Each finger of a parallel gripper carries a jaw plate that works lower down and further out, and this arm connects the two. Take the middle of the finger's outer face as datum. The finger is 10 mm high there, with two M4 threads 9 mm apart along its length and a 2.5 mm pin hole between them. 10.8 mm behind the datum the finger steps out by 2.9 mm, with a 1.3 mm radius in the corner. The jaw plate's seat faces it 42.6 mm further out and 18.5 mm lower; it is a pocket 10.1 mm high and 1 mm deep, with M4 clearance holes also 9 mm apart. The pocket is open in front and ends 9.75 mm behind the datum, where it must bear on the arm to set the plate along the finger. Gripping puts 94 N on the jaw, 38.8 mm below and 13.4 mm ahead of the datum. A fixed block lies 11 mm behind the datum and a fixed bar 29 mm below it. Keep it light, since it moves with the jaw; 600 a year, indoors.

The load runs down and then out, so the arm is an L with both legs 10 mm thick and 19.5 mm wide. It is milled from 6061-T6 bar and anodised, and weighs about 31 g.

The worst section is at the finger's screws, where the holes leave about 8 mm of width and 9 mm of thickness: 94 × 38.8 / 108 mm³ = 34 MPa. Strength is ample.

A slot 1 mm deep and 10.1 mm high fits over the finger and stops the arm from turning. A pressed 2.5 mm pin between the screws sets it along the finger. The screws then only clamp. At the other end the leg fits the jaw plate's pocket, with its rear side against the pocket's end, and has two M4 threads, 9.5 mm deep.

The shape is symmetrical about the plane midway between the screws, so the same piece, turned round, fits either finger. Half the width, 9.75 mm, leaves 1.25 mm to the block behind.

Both inner corners have a 2 mm bevel, so that the arm sits flat: the radius at the finger's step begins 9.5 mm behind the datum, and a sharp rear corner would run 0.25 mm onto it, which would lift that edge by about 0.02 mm. With the bevels the slot's floor ends 8.75 mm from the middle and clears the radius by 0.75 mm on both fingers.

CAD program (CadQuery, mm):

```python
"""Jaw arm. x = 0 is its inner face, z = 0 the finger's middle; the datum on the finger's outer face is at x = 1, the slot's floor. Both sides take the same piece."""

import math
import cadquery as cq

M4, M4_CORE, M4_CLEAR = 4, 3.3, 4.5  # ISO metric coarse: tap drill and clearance hole
DRILL_POINT = 140
MOUTH = 0.3  # lead-in at threads and fitting holes
EDGE = 0.3  # broken edges
DOWEL_REAMED = 4.9
REAM_STOCK, REAM_ROOM = 0.2, 0.6  # a dowel hole is drilled so much smaller and deeper
FINGER_T = 10
JAW_PITCH = 9
JAW_PIN_PRESS = 2.48
ARM_L, ARM_H, ARM_W, ARM_T, ARM_BEVEL = 43.6, 30, 19.5, 10, 2
ARM_TOP = 6.5  # above the finger's middle
KEY_DEEP, KEY_PLAY = 1, 0.1  # finger in arm, and arm in jaw plate
ARM_TAP_DEEP, ARM_TAP_DRILLED = 9.5, 11  # a blind thread: its depth, and the depth of the full drill
LEG_Z = ARM_TOP - ARM_H + ARM_T / 2  # the arm's leg, from the finger's middle
SIDES = (1, -1)


def point_length(d):
    return d / 2 / math.tan(math.radians(DRILL_POINT / 2))


def stepped_hole(d, deep, drill, drilled):
    """The cutter for a blind hole with its lead-in, from the origin along -x, that ends in the drill's point."""
    return (
        cq.Workplane("XY")
        .polyline([
            (0, 0),
            (0, d / 2 + MOUTH),
            (-MOUTH, d / 2),
            (-deep, d / 2),
            (-deep, drill / 2),
            (-drilled, drill / 2),
            (-drilled - point_length(drill), 0),
        ])
        .close()
        .revolve(360, (0, 0), (1, 0))
    )


def dowel_hole(d, reamed=DOWEL_REAMED):
    """Reamed for the dowel, with the drill's room for air and chips below."""
    return stepped_hole(d, reamed, round(d, 1) - REAM_STOCK, reamed + REAM_ROOM)


low = ARM_TOP - ARM_H
arm = (
    cq.Workplane("XZ")
    .polyline([(0, low), (ARM_L, low), (ARM_L, low + ARM_T), (ARM_T, low + ARM_T), (ARM_T, ARM_TOP), (0, ARM_TOP)])
    .close()
    .extrude(ARM_W / 2, both=True)
    # both inner corners, since either may come behind, at the radius of the finger's step
    .edges("|Z and <X")
    .chamfer(ARM_BEVEL)
    .faces(">Z or <Z")
    .edges()
    .chamfer(EDGE)
    .cut(cq.Workplane("XY").box(2 * KEY_DEEP, ARM_W, FINGER_T + KEY_PLAY))
)
arm = arm.cut(dowel_hole(JAW_PIN_PRESS).rotate((0, 0, 0), (0, 0, 1), 180).translate((KEY_DEEP, 0, 0)))
arm = arm.cut(
    cq.Workplane("YZ")
    .pushPoints([(side * JAW_PITCH / 2, 0) for side in SIDES])
    .circle(M4_CLEAR / 2)
    .extrude(ARM_T)
)
tapped_hole = stepped_hole(M4, ARM_TAP_DEEP, M4_CORE, ARM_TAP_DRILLED)
for side in SIDES:
    arm = arm.cut(tapped_hole.translate((ARM_L, side * JAW_PITCH / 2, LEG_Z)))

result = arm
```
